An air-bearing sled carries its compressor on a floor hung under the frame. Please design that floor; one is needed a year. Datum: the sled's middle, x toward the robot's head, in mm.

Two frame beams converge toward the head. Their undersides lie 150 above the ground and have M8 threads at (−110, ±460.7) and (10, ±391.4). The beams' outer edges run 18 mm outside these threads, measured square to the beam, and nothing may stick out beyond them.

The compressor, with a small panel on its side, weighs 10 kg. It stands centred on (−47, 0) and is held from below by four M8 screws, 140 apart in x and 180 in y. Seven air hoses leave downward from the middle of its base. A tie of 9 mm passes down at (−54, −397). Hoses and floor are close below, so the frame fixings must not hang down. Dry indoor use.

A flat plate across both beams is enough, so I cut it by laser from 8 mm mild steel and paint it.

It is 180 mm long in x. Its ends follow the beams and stop just inside their outer edges. The four frame screws are countersunk from below: an M8 head needs 4.5 mm, which the 8 mm plate has to spare.

A round hole of 100 mm under the compressor lets out the hoses. It leaves 80 mm of width there. The compressor's 100 N, taken as a point load in the middle of the widest span of 921 mm, give 23 N m. On 853 mm³ that is 27 MPa, and the plate's own weight brings it to about 40. The sag, with the plate's own weight, is at most about 2 mm, which does no harm.

Four 9 mm holes take the compressor's screws, and one of 12 mm passes the tie. No ribs or folds are needed.

The part in CadQuery (millimetres):

```python
"""Deck. Under the frame; carries the air supply."""

import math
import cadquery as cq

CLEAR = {2: 2.4, 2.5: 2.9, 3: 3.4, 4: 4.5, 5: 5.5, 6: 6.6, 8: 9, 10: 11, 12: 13.5}
SUNK = 2.24  # ISO 10642: head over thread


def sin(degrees):
    return math.sin(math.radians(degrees))


def cos(degrees):
    return math.cos(math.radians(degrees))


def underside(z):
    """A face that looks down; its x is the piece's, its y the piece's -y."""
    return cq.Workplane(cq.Plane(origin=(0, 0, z), xDir=(1, 0, 0), normal=(0, 0, -1)))


BEAM_IN = 322
DECK = 8
BOLT_LINE = BEAM_IN + 22
AIR_UNIT_X = -47
AIR_HOLES = ((-70, -90), (70, -90), (70, 90), (-70, 90))
DECK_X, STRAP_AT = (-140, 40), 245
DECK_BOLTS = (DECK_X[0] + 30, DECK_X[1] - 30)


def slanted_y(x):
    return (BOLT_LINE - x * cos(60)) / sin(60)


def both_ways(stations):
    return [side * s for s in stations for side in (1, -1)]


def deck_bolts():
    return [(x, y) for x in DECK_BOLTS for y in both_ways([slanted_y(x)])]


corners = [
    (x, side * (slanted_y(x) + 19))
    for x, side in ((DECK_X[0], -1), (DECK_X[1], -1), (DECK_X[1], 1), (DECK_X[0], 1))
]
strap_hole = (
    STRAP_AT * cos(210) - (BEAM_IN - 5) * sin(210),
    STRAP_AT * sin(210) + (BEAM_IN - 5) * cos(210),
)

result = (
    cq.Workplane("XY")
    .polyline(corners).close()
    .extrude(DECK)
    .edges("|Z").fillet(6)
    .copyWorkplane(underside(0))
    .pushPoints(deck_bolts())
    .cskHole(CLEAR[8], SUNK * 8, 90)
    .copyWorkplane(cq.Workplane("XY", origin=(0, 0, DECK)))
    .pushPoints([(AIR_UNIT_X + x, y) for x, y in AIR_HOLES])
    .hole(CLEAR[8])
    .pushPoints([(AIR_UNIT_X, 0)])
    .hole(100)
    .pushPoints([strap_hole])
    .hole(12)
)
```
